An oval glass, 177.8 x 152.4 mm and 0.106 kg, is bonded to this carrier, which tilts it round a motor. From the crossing of the tilt and pan axes, the driving hub's face is 38.5 mm out along the tilt axis (spigot 7.7 x 1.8, two M3 18 apart), and the glass is centred on the pan axis, as near the tilt axis as the motor allows. The motor and its bracket reach 28.6 mm from the tilt axis on the glass's side. A fixed pin, 6.35 across, lies 21.9 mm from that axis, 45° up toward the rear, and must stop the glass at 24° and at 83.3° from the base. Wiping presses on the glass's middle with 50 N, and the lamp's beam warms it. 1,500 are wanted each year.

The glass must hang close to the axis, because its lever is what the motor has to hold. The carrier's inner face lies at 30.5 mm, 1.9 clear of the motor's bracket, and its outer face at 32.5.

An L of 2 mm aluminium 5052 does the job, laser-cut with one bend. The bed is 82.5 x 41.3, so it reaches about as far beyond the pan axis as the hub's side does, and supports the glass evenly. Wiping gives 50 × 39.5/(41.3 × 2²/6) = 72 MPa at the bend, against a yield of 193. The glass's tips have no backing, so they have to be held by hand while it is wiped.

The upright ear carries the hub's 8 mm spigot hole and two screw holes. A right-angled step is cut into its top edge, and its two sides meet the pin at the two ends of travel. That makes both tilt stops without another piece.

The model, in CadQuery:

```python
"""Mirror carrier."""

from math import cos, hypot, radians, sin
import cadquery as cq

sheet = 2
m3_clear = 3.4
motor_pitch = 31
hub_l = 9
hub_gap = 1
hub_screw_pitch = 18
spigot_hole = 8
stop_d = 6.35
yoke_face = 26.5
carrier_l, carrier_w, carrier_drop = 82.5, 41.3, 32.5
ear_heel, ear_finger = 20.5, 24.7
tilt_low = 25
tilt_travel = 57.3
overtravel = 1
motor_holes = [(u * motor_pitch / 2, v * motor_pitch / 2) for u, v in ((1, 1), (-1, 1), (-1, -1), (1, -1))]
ear_y = yoke_face + sheet + hub_gap + hub_l
stop_circle = hypot(*motor_holes[0])


def ear_step():
    """The corners of the right-angled step in the carrier's ear, whose two edges meet the tilt stop."""
    a = radians(tilt_low - overtravel)
    floor = (motor_pitch - stop_d) / 2
    wall = stop_circle * sin(radians(45 - tilt_travel - 2 * overtravel)) - stop_d / 2
    corners = [(carrier_w, floor - carrier_w), (ear_heel, floor - carrier_w), (ear_heel, floor), (wall, floor),
               (wall, ear_finger), (-carrier_w, ear_finger), (-carrier_w, carrier_w), (carrier_w, carrier_w)]
    return [(u * cos(a) - v * sin(a), u * sin(a) + v * cos(a)) for u, v in corners]


back = ear_y + sheet
front = back - carrier_l
bend = 2 * sheet  # outer radius of the fold

ear_cut = (
    cq.Workplane("XZ", origin=(0, ear_y, 0))
    .polyline(ear_step()).close()
    .moveTo(0, 0).circle(spigot_hole / 2)
    .pushPoints([(0, -hub_screw_pitch / 2), (0, hub_screw_pitch / 2)]).circle(m3_clear / 2)
    .extrude(-sheet)
)

carrier = (
    cq.Workplane("YZ")
    .moveTo(front, -carrier_drop)
    .lineTo(back - bend, -carrier_drop)
    .tangentArcPoint((back, bend - carrier_drop), relative=False)
    .lineTo(back, ear_finger)
    .lineTo(ear_y, ear_finger)
    .lineTo(ear_y, bend - carrier_drop)
    .tangentArcPoint((back - bend, sheet - carrier_drop), relative=False)
    .lineTo(front, sheet - carrier_drop)
    .close()
    .extrude(carrier_w / 2, both=True)
    .cut(ear_cut)
    .edges("|Z").edges("<Y").fillet(1)
)

result = carrier
```
